Please design the centre of a toy car's wheel, which connects it to a gear motor. The datum is the gearbox's outer face, distances along the axle.

The motor shaft sticks out 9 mm. It is 5.4 in diameter with two flats 3.7 apart, and has a 1.75 pilot in its end for a 2.2 × 9.5 tapping screw with a 4.2 head. The wheel's rim is two shells that meet at 19.7, each with a 2 mm web there. Both webs have a 9 mm centre hole with a notch 2.2 wide reaching 6.1 from the axle, and four 2.4 holes at radius 12.3, the first 45° from the notch. Screws of the same size come through them from the motor side. The outer shell is a cup, 30.1 across at its web and open outward to 35.

The wheel carries up to 4.4 N and 0.08 N m. It shows from outside, and children fit it. 32,000 a year.

It takes torque from a flatted shaft, fills a visible cup and is needed 32,000 times a year, so I mould it in ABS.

A long stem passes through both webs to the shaft. Its socket is 7.8 mm deep, 0.1 mm tight on the flats at its floor, and opens with draft towards a chamfered mouth. A child can start it by hand, and the centre screw draws it home. At stall the flats see about 80 / 2.6 = 31 N over 15 mm², or 2 MPa on average. The stem ends 1.2 mm short of the gearbox.

From outside, a 4.6 mm well leads the screw and driver to a 2 mm floor against the shaft's end.

The body is 29.9 mm across, with eight forked spokes and windows between them that keep the plastic thin. Under the spokes are 7 mm pilot holes; four take the shells' screws, which bite 5.5 mm. A 2 mm key reaches through the outer web into the inner one, lining up all the holes.

The model, in FreeCAD:

```python
"""Hub. z runs outward along the axle from where the two webs meet, 19.7 from the gearbox's outer face."""

import math

import FreeCAD as App
import Part
from FreeCAD import Vector

WEB = 2
CUP_DRAFT = 0.2
HUB_R, HUB_TOP, HUB_DISH, SPOKES = 14.95, 13.9, 2.6, 8
HUB_WINDOW = [(4.3, 1.1), (9.8, 3.4), (13.2, 2)]
HUB_FORK = [(11.7, 0.4), (13.4, 1.4)]
HUB_FLOOR_R, HUB_FLOOR, HUB_FORK_Z = 10.5, 1.5, 10.5
HUB_SCREW_R = 12.3
TAPPING_PILOT = 1.75
TAPPING_CLEAR = 2.4
PILOT_DEPTH = 7
STEM_R, STEM_L, STEM_FLOOR, STEM_BORE = 4.4, 18.5, 2, 4.6  # the stem ends 1.2 short of the gearbox
SOCKET_DEPTH, SOCKET_GRIP, SOCKET_DRAFT, SOCKET_LEAD = 7.8, 0.1, 0.5, 0.4  # a push fit, tightest at its floor, drawn home by the centre screw
KEY_W = 2
KEY_REACH = 1.6
KEY_H = 3.6
SHAFT_D = 5.4
SHAFT_FLAT = 3.7


def turned(points):
    """A round body about z, from its half section."""
    section = Part.makePolygon([Vector(r, 0, z) for r, z in points + points[:1]])
    return Part.Face(section).revolve(Vector(0, 0, 0), Vector(0, 0, 1), 360)


def both_sides(half):
    return [(x, -y) for x, y in half] + half[::-1]


def tapered(points, top, depth, taper):
    """A prism going down from top and narrowing by taper degrees; points run counterclockwise."""
    inset = depth * math.tan(math.radians(taper))
    upper = [Vector(x, y, top) for x, y in points]
    lower = []
    for i, p in enumerate(upper):
        u = (p - upper[i - 1]).normalize()
        v = (upper[(i + 1) % len(upper)] - p).normalize()
        lower.append(p + (v - u) * (inset / u.cross(v).z) - Vector(0, 0, depth))
    return Part.makeLoft([Part.makePolygon(w + w[:1]) for w in (upper, lower)], True, True)


def around(shape, start=0):
    """One copy of the shape for each spoke."""
    return [shape.rotated(Vector(0, 0, 0), Vector(0, 0, 1), start + i * 360 / SPOKES) for i in range(SPOKES)]


def shaft_section(z, grow):
    """The shaft's round with two flats, grown all round."""
    r = (SHAFT_D - SOCKET_GRIP) / 2 + grow
    x = (SHAFT_FLAT - SOCKET_GRIP) / 2 + grow
    y = math.sqrt(r**2 - x**2)
    a, b, c, d = Vector(x, y, z), Vector(-x, y, z), Vector(-x, -y, z), Vector(x, -y, z)
    return Part.Wire([
        Part.Arc(a, Vector(0, r, z), b).toShape(),
        Part.makeLine(b, c),
        Part.Arc(c, Vector(0, -r, z), d).toShape(),
        Part.makeLine(d, a),
    ])


floor = SOCKET_DEPTH - STEM_L
hub = turned([(0, -STEM_L), (STEM_R - 0.6, -STEM_L), (STEM_R - 0.25, 0.5 - STEM_L), (STEM_R, WEB), (HUB_R, WEB), (HUB_R - CUP_DRAFT, HUB_TOP - 0.3),
              (HUB_R - 0.5, HUB_TOP), (HUB_R - 1.6, HUB_TOP), (STEM_R, HUB_TOP - HUB_DISH), (0, HUB_TOP - HUB_DISH)])
window = tapered(both_sides(HUB_WINDOW), HUB_TOP, HUB_TOP + 0.1 - WEB, 0.7)
hub = hub.cut(around(window, 180 / SPOKES))
fork = tapered(both_sides(HUB_FORK), HUB_TOP + 0.1, HUB_TOP - HUB_FORK_Z, 1)
hub = hub.cut(around(fork))

key = tapered(both_sides([(STEM_R - KEY_REACH, KEY_W / 2), (STEM_R + KEY_REACH, KEY_W / 2)]), WEB, KEY_H, 5)
web_floor = Part.makeCylinder(HUB_FLOOR_R, HUB_FLOOR, Vector(0, 0, WEB))
hub = hub.multiFuse([key, web_floor]).removeSplitter()

pilot = Part.makeCone(TAPPING_PILOT / 2 + 0.035, TAPPING_PILOT / 2 - 0.035, PILOT_DEPTH, Vector(HUB_SCREW_R, 0, WEB))
hub = hub.cut(around(pilot))
hub = hub.cut(turned([(0, floor), (TAPPING_CLEAR / 2, floor), (TAPPING_CLEAR / 2, floor + STEM_FLOOR), (STEM_BORE / 2, floor + STEM_FLOOR),
                      (STEM_BORE / 2 + 0.25, HUB_TOP), (0, HUB_TOP)]))

# TT motor shaft: 5.4 with flats 3.7
draft = SOCKET_DEPTH * math.tan(math.radians(SOCKET_DRAFT))
hub = hub.cut(Part.makeLoft([shaft_section(floor, 0), shaft_section(-STEM_L, draft)], True, True))
mouth = [e for e in hub.Edges
         if all(abs(v.Z + STEM_L) < 1e-4 and math.hypot(v.X, v.Y) < SHAFT_D / 2 + 0.1 for v in e.Vertexes)]
hub = hub.makeChamfer(SOCKET_LEAD, mouth)

result = hub
Part.show(result)
```
